This base of a pool cleaner leads water up into a valve body and holds down a soft, turning disc; 30,000 a year, in sun and pool water. From the floor under the disc's centre, x toward the body: a 2.5 mm baffle plate closes it at z = 12 with four 3.5 x 13 mm plastics screws on radius 44, at 60, 120, 240 and 300 degrees, its 55 mm radius ring ending at z = 20.1; the disc's hub reaches radius 66.5 and z = 18.2; the body, trimmed level at z = 24, is bonded on through a 57 mm wide pocket leaning 45 degrees; a 30 x 60 mm, 0.48 kg weight centred at x = -36.6 takes M5 screws at x = -34.6, y = ±17, and has an 11 mm upright hole at x = -45; a cover's window edge to hook lies at x = -46.7, z = 67. This cover, the nose shell, stands at z = 24 and has a water gill in each side, at y = ±38 from x = -12 to 14.5. Before the plate is on, a loose flapper, 50 x 29 mm at its end, goes up through the base into the body, along a seat at 68 degrees to the floor. Lifting pulls 60 N down on the plate, and some water must enter above the disc.

Everything meets at one level, so I build on a round flange: radius 63, 3.8 mm thick, top at z = 24. Its rim drops to z = 19 and keeps the hub down without pinching it. Injection-moulded ASA suits the sun, the bond and the number of features.

Four 7.5 mm bosses reach down to z = 12, with 2.8 mm pilots 11.1 mm deep. Each carries 15 N of the 60 N, and gussets tie it to the collar round the throat. Above the flange a hood enters the body's pocket, and a 20 x 10 mm opening in each side lets in water above the disc.

The weight stands between two 2.8 mm walls, 0.4 mm clear at each end, which also brace the flange. A springy post rises through its hole and hooks the cover's window. Over its 43 mm length, bending it clear strains the root by under 0.5 percent. Slides in the tool form the side openings and the barb.

CAD program (FreeCAD, mm):

```python
"""Foot."""

import FreeCAD as App
import Part
from FreeCAD import Vector
from math import cos, hypot, radians, sin, tan

DRAFT = 1  # degrees, on moulded faces
CORE_DRAFT = 0.6  # in bores and on deep ribs
WALL = 2.5
CEMENT = 0.1  # bond line
PLAY = 0.3  # between mouldings that move or click together
LEAD_IN = 0.6
FAR = 150  # reach of a cutter that runs clear of its piece
# Tube frame: z runs up the two tubes that rise from the body, x points down and to the rear
LEAN = 45
MOUTH_X, MOUTH_Z = 104, 143
TUBES = App.Placement(Vector(MOUTH_X, 0, MOUTH_Z), App.Rotation(Vector(0, 1, 0), 90 - LEAN))
PIVOT_Z = -46  # the flapper's apex
VEE_ANGLE = 23  # each seat against the tubes
SEAT_R = 7.2  # from the pivot to each seat
ROOF_X, ROOF_WALL = -37.4, 3  # outer face and thickness of the body's upper wall, which the hood lies under
SHOULDER_Z = -123
NOSE_BARB = 1.2  # the latch's overlap on the window's edge
FLANGE_R, FLANGE_TOP, FLANGE_T, FLANGE_EDGE_R = 63, 24, 3.8, 2
SKIRT_Z = 19
THROAT_FRONT, THROAT_REAR, THROAT_HALF, THROAT_R = -18.5, 42.2, 26.3, 1.5
BOSS_Z, BOSS_D = 12, 7.5
HOOD_REAR = 38
INLET_X, INLET_Z, INLET_SIZE, INLET_R = 3, 32, (20, 10), 3  # side openings for water
SILL_H, SILL_RAMP = 3, 2.4  # the sills stand in the nose shell's gills; their ramps lead it to its place
SCREW_CIRCLE, SCREW_ANGLES = 44, (60, 120, 240, 300)
GUSSET_R0, GUSSET_R1, GUSSET_T = 27, 50, 2.2  # from the collar through each boss
BUTTRESS_X, BUTTRESS_T, BUTTRESS_Y, BUTTRESS_TOP = -19.2, 3.6, 35.5, 58  # from the hood's front corners out to the bosses
LATCH_X, LATCH_T, LATCH_WIDTH, LATCH_Z, LATCH_HEAD = -46.4, 2.2, 8, 67, 4.5
LATCH_ROOT_FRONT, LATCH_ROOT_REAR = -47.4, -43.6
PILOT_D = 2.8
PILOT_DEPTH = 11.1
BALLAST_X = -36.6
BALLAST_WIDTH = 60
BALLAST_SCREWS = ((2, -17), (2, 17))  # from its middle
CRADLE_H, CRADLE_SLOPE, CRADLE_FRONT, CRADLE_WALL, CRADLE_GAP = 23, 30, -50, 2.8, 0.4  # a wall at each end, which also braces the flange
BOLT_HOLE_D = 5.5
NOSE_BASE = 15
NOSE_HALF, NOSE_TUMBLE = 39.6, 2.2  # half width at the base; lean of the sides
GILL_FRONT = -12
GILL_REAR = 14.5
WINDOW_X, WINDOW_SIZE = -42.6, (8.4, 13)


def slope(angle):
    return tan(radians(angle))


def on_floor(x, z):
    """A point of the tube frame as x, z of the floor's frame."""
    point = TUBES.multVec(Vector(x, 0, z))
    return point.x, point.z


def corner_centres(length, width, z, r):
    x, y = length / 2 - r, width / 2 - r
    return [Vector(x, y, z), Vector(-x, y, z), Vector(-x, -y, z), Vector(x, -y, z)]


def corner_arcs(length, width, z, r):
    """Start, middle and end of each corner's arc, anticlockwise round a rectangle."""
    arcs = []
    for i, centre in enumerate(corner_centres(length, width, z, r)):
        angles = [radians(90 * i + a) for a in (0, 45, 90)]
        arcs.append([centre + Vector(r * cos(a), r * sin(a), 0) for a in angles])
    return arcs


def drafted(length, width, height, taper=DRAFT, r=0):
    """A rectangle about the origin, with corners of radius r, drawn out along z with draft."""
    grow = -abs(height) * slope(taper)
    start = corner_arcs(length, width, 0, r)
    end = corner_arcs(length + 2 * grow, width + 2 * grow, height, r + grow if r else 0)
    faces = []
    for arcs in (start, end):
        edges = []
        for i in range(4):
            if r:
                edges.append(Part.Arc(*arcs[i]).toShape())
            edges.append(Part.LineSegment(arcs[i][2], arcs[(i + 1) % 4][0]).toShape())
        faces.append(Part.Face(Part.Wire(edges)))
    for i in range(4):
        j = (i + 1) % 4
        faces.append(Part.Face(Part.makePolygon([start[i][2], start[j][0], end[j][0], end[i][2], start[i][2]])))
    if r:
        cone = Part.makeCone(r, r + grow, height, Vector(0, 0, 0), Vector(0, 0, 1), 90)
        corner = [f for f in cone.Faces if isinstance(f.Surface, Part.Cone)][0]
        for i, centre in enumerate(corner_centres(length, width, 0, r)):
            faces.append(corner.rotated(Vector(0, 0, 0), Vector(0, 0, 1), 90 * i).translated(centre))
    solid = Part.makeSolid(Part.makeShell(faces))
    if solid.Volume < 0:
        solid.reverse()
    return solid


def side_wire(*points):
    corners = [Vector(x, 0, z) for x, z in points]
    return Part.makePolygon(corners + corners[:1])


def side_prism(half, *points):
    """A profile in the parting plane, drawn out to both sides."""
    profile = Part.Face(side_wire(*points))
    return profile.translated(Vector(0, -half, 0)).extrude(Vector(0, 2 * half, 0))


def turned(*points):
    """A body of revolution about z, from its points as radius, z."""
    return Part.Face(side_wire(*points)).revolve(Vector(0, 0, 0), Vector(0, 0, 1), 360)


def below(shape, plane):
    """What lies under a plane, given as a placement whose z is the normal."""
    cutter = Part.makeBox(2 * FAR, 2 * FAR, FAR, Vector(-FAR, -FAR, 0))
    return shape.cut(cutter.transformed(plane.toMatrix()))


def nose_half(z, wall=0):
    return NOSE_HALF - wall - (z - NOSE_BASE) * slope(NOSE_TUMBLE)


def hood_half(z):
    return THROAT_HALF + WALL - (z - BOSS_Z) * slope(CORE_DRAFT)


def throat_prism(z, height, taper, grow=0):
    """The throat's outline at its lower end, laid at height z and drawn up with draft."""
    prism = drafted(THROAT_REAR - THROAT_FRONT + 2 * grow, 2 * (THROAT_HALF + grow), height, taper, max(THROAT_R + grow, 0.5))
    return prism.translated(Vector((THROAT_FRONT + THROAT_REAR) / 2, 0, z))


BAFFLE_SCREWS = [(SCREW_CIRCLE * cos(radians(a)), SCREW_CIRCLE * sin(radians(a))) for a in SCREW_ANGLES]
BALLAST_BOLTS = [(BALLAST_X + x, y) for x, y in BALLAST_SCREWS]


def below_tube_plane(x, draft=0):
    """The plane along the tubes at x of their frame, looking up and forward."""
    return TUBES * App.Placement(Vector(x, 0, SHOULDER_Z), App.Rotation(Vector(0, 1, 0), draft - 90))


def across_tubes(z):
    """The plane square to the tubes at z of their frame."""
    return TUBES * App.Placement(Vector(0, 0, z), App.Rotation())


def foot_throat():
    throat = throat_prism(BOSS_Z, FAR / 2, CORE_DRAFT)
    throat = below(throat, below_tube_plane(ROOF_X + ROOF_WALL + WALL))
    return below(throat, across_tubes(SHOULDER_Z + 1))


def foot_chute():
    """The lower seat's slope, carried on through the flange: the flapper slides out over it."""
    angle = radians(VEE_ANGLE)
    x, z = on_floor(SEAT_R * cos(angle), PIVOT_Z + SEAT_R * sin(angle))
    seat = [(x + PLAY - (z - level) / slope(LEAN + VEE_ANGLE), level) for level in (BOSS_Z + 2, FLANGE_TOP + 1)]
    return side_prism(THROAT_HALF - PLAY, *seat, (HOOD_REAR + 1, FLANGE_TOP + 1), (HOOD_REAR + 1, BOSS_Z + 2))


def foot_inlet():
    inlet = drafted(*INLET_SIZE, FAR / 2, -DRAFT, INLET_R)
    place = App.Placement(Vector(INLET_X, THROAT_HALF - WALL, INLET_Z), App.Rotation(Vector(1, 0, 0), -90))
    return inlet.transformed(place.toMatrix())


def make_foot():
    under = FLANGE_TOP - FLANGE_T
    grow = hood_half(FLANGE_TOP) - THROAT_HALF

    hood = throat_prism(FLANGE_TOP, FAR / 2, CORE_DRAFT, grow)
    hood = below(hood, below_tube_plane(ROOF_X + ROOF_WALL - CEMENT / 2, CORE_DRAFT))
    hood = below(hood, across_tubes(SHOULDER_Z))
    hood = below(hood, App.Placement(Vector(HOOD_REAR, 0, FLANGE_TOP), App.Rotation(Vector(0, 0, 1), Vector(1, 0, slope(3 * DRAFT)))))

    cradle = []
    cradle_top = App.Placement(Vector(BUTTRESS_X, 0, FLANGE_TOP + CRADLE_H), App.Rotation(Vector(0, 1, 0), -CRADLE_SLOPE))
    for side in (-1, 1):
        wall = drafted(BUTTRESS_X - CRADLE_FRONT, CRADLE_WALL, CRADLE_H + 1, CORE_DRAFT)
        wall.translate(Vector((CRADLE_FRONT + BUTTRESS_X) / 2, side * (BALLAST_WIDTH / 2 + CRADLE_GAP + CRADLE_WALL / 2), FLANGE_TOP))
        cradle.append(below(wall, cradle_top))

    back = LATCH_X + LATCH_T
    barb = WINDOW_X - WINDOW_SIZE[0] / 2 - NOSE_BARB
    latch = side_prism(LATCH_WIDTH, (LATCH_ROOT_FRONT, FLANGE_TOP), (LATCH_ROOT_REAR, FLANGE_TOP), (back, LATCH_Z), (back - CEMENT, LATCH_Z + LATCH_HEAD),
                       (LATCH_X + 0.8, LATCH_Z + LATCH_HEAD), (barb, LATCH_Z + 1), (barb, LATCH_Z), (LATCH_X, LATCH_Z))
    reach = LATCH_Z + LATCH_HEAD
    tip = LATCH_WIDTH / 2
    root = tip + reach * slope(CORE_DRAFT)
    blade = Part.Face(Part.makePolygon([Vector(-FAR, -root, 0), Vector(-FAR, root, 0), Vector(-FAR, tip, reach), Vector(-FAR, -tip, reach), Vector(-FAR, -root, 0)]))
    latch = latch.common(blade.extrude(Vector(2 * FAR, 0, 0)))

    buttress = drafted(BUTTRESS_T, 2 * BUTTRESS_Y, BUTTRESS_TOP - FLANGE_TOP, CORE_DRAFT).translated(Vector(BUTTRESS_X, 0, FLANGE_TOP))
    ends = [e for e in buttress.Edges if e.CenterOfMass.z > BUTTRESS_TOP - 0.01 and e.Length < BUTTRESS_T]
    buttress = buttress.makeChamfer(BUTTRESS_Y - THROAT_HALF - WALL, ends)

    sills = []
    for side in (-1, 1):
        sill = drafted(GILL_REAR - GILL_FRONT - PLAY, WALL, SILL_H, 5 * DRAFT)
        sill.translate(Vector((GILL_FRONT + GILL_REAR) / 2, side * nose_half(FLANGE_TOP, WALL / 2), FLANGE_TOP))
        ends = [e for e in sill.Edges if e.CenterOfMass.z > FLANGE_TOP + SILL_H - 0.01 and e.Length < WALL]
        sills.append(sill.makeChamfer(SILL_RAMP, ends))

    # flange, with a rim that keeps the disc's hub down
    flange = turned((0, under), (FLANGE_R - WALL - PLAY, under), (FLANGE_R - WALL, SKIRT_Z), (FLANGE_R, SKIRT_Z), (FLANGE_R - CEMENT, FLANGE_TOP), (0, FLANGE_TOP))
    rim = [e for e in flange.Edges if isinstance(e.Curve, Part.Circle) and e.CenterOfMass.z > FLANGE_TOP - 0.01]
    flange = flange.makeFillet(FLANGE_EDGE_R, rim)

    # collar, gussets and screw bosses under it
    pin_lean = PILOT_DEPTH / 2 * slope(CORE_DRAFT)
    collar = throat_prism(BOSS_Z, under - BOSS_Z, -DRAFT, WALL + PLAY)
    gussets = []
    for angle in SCREW_ANGLES:
        gusset = drafted(GUSSET_R1 - GUSSET_R0, GUSSET_T, BOSS_Z + 1 - under)
        gusset.translate(Vector((GUSSET_R0 + GUSSET_R1) / 2, 0, under))
        gussets.append(gusset.rotated(Vector(0, 0, 0), Vector(0, 0, 1), angle))

    # the chute's back is a right-angled triangle that shrinks towards its incentre with the draft
    corner_x, corner_z = THROAT_REAR + 1, under + 1
    leg_x, leg_z = 2 * WALL - 0.5, under - BOSS_Z
    chute_half = THROAT_HALF - WALL - 1
    inradius = (leg_x + leg_z - hypot(leg_x, leg_z)) / 2
    centre_x, centre_z = corner_x + inradius, corner_z - inradius
    scale = 1 - chute_half * slope(DRAFT) / inradius
    triangle = [(corner_x, corner_z - leg_z), (corner_x + leg_x, corner_z), (corner_x, corner_z)]
    small = side_wire(*[(centre_x + (x - centre_x) * scale, centre_z + (z - centre_z) * scale) for x, z in triangle])
    chute_back = Part.makeLoft([small.translated(Vector(0, -chute_half, 0)), side_wire(*triangle), small.translated(Vector(0, chute_half, 0))], True, True)

    bosses, holes = [], []
    for x, y in BAFFLE_SCREWS:
        base = Vector(x, y, BOSS_Z)
        bosses.append(Part.makeCone(BOSS_D / 2, BOSS_D / 2 + (under - BOSS_Z) * slope(DRAFT), under - BOSS_Z, base))
        holes.append(Part.makeCone(PILOT_D / 2 + pin_lean, PILOT_D / 2 - pin_lean, PILOT_DEPTH, base))
        holes.append(Part.makeCone(PILOT_D / 2 + LEAD_IN, PILOT_D / 2, LEAD_IN, base))
    for x, y in BALLAST_BOLTS:
        holes.append(Part.makeCylinder(BOLT_HOLE_D / 2, FLANGE_T, Vector(x, y, under)))

    foot = flange.multiFuse([hood, buttress, latch, collar, chute_back] + cradle + sills + gussets + bosses).removeSplitter()
    inlet = foot_inlet()
    opposite = inlet.rotated(Vector(INLET_X, 0, 0), Vector(0, 0, 1), 180)
    for cutter in holes + [foot_throat(), foot_chute(), inlet, opposite]:
        foot = foot.cut(cutter)
    return foot.removeSplitter()


result = make_foot()
Part.show(result)
```
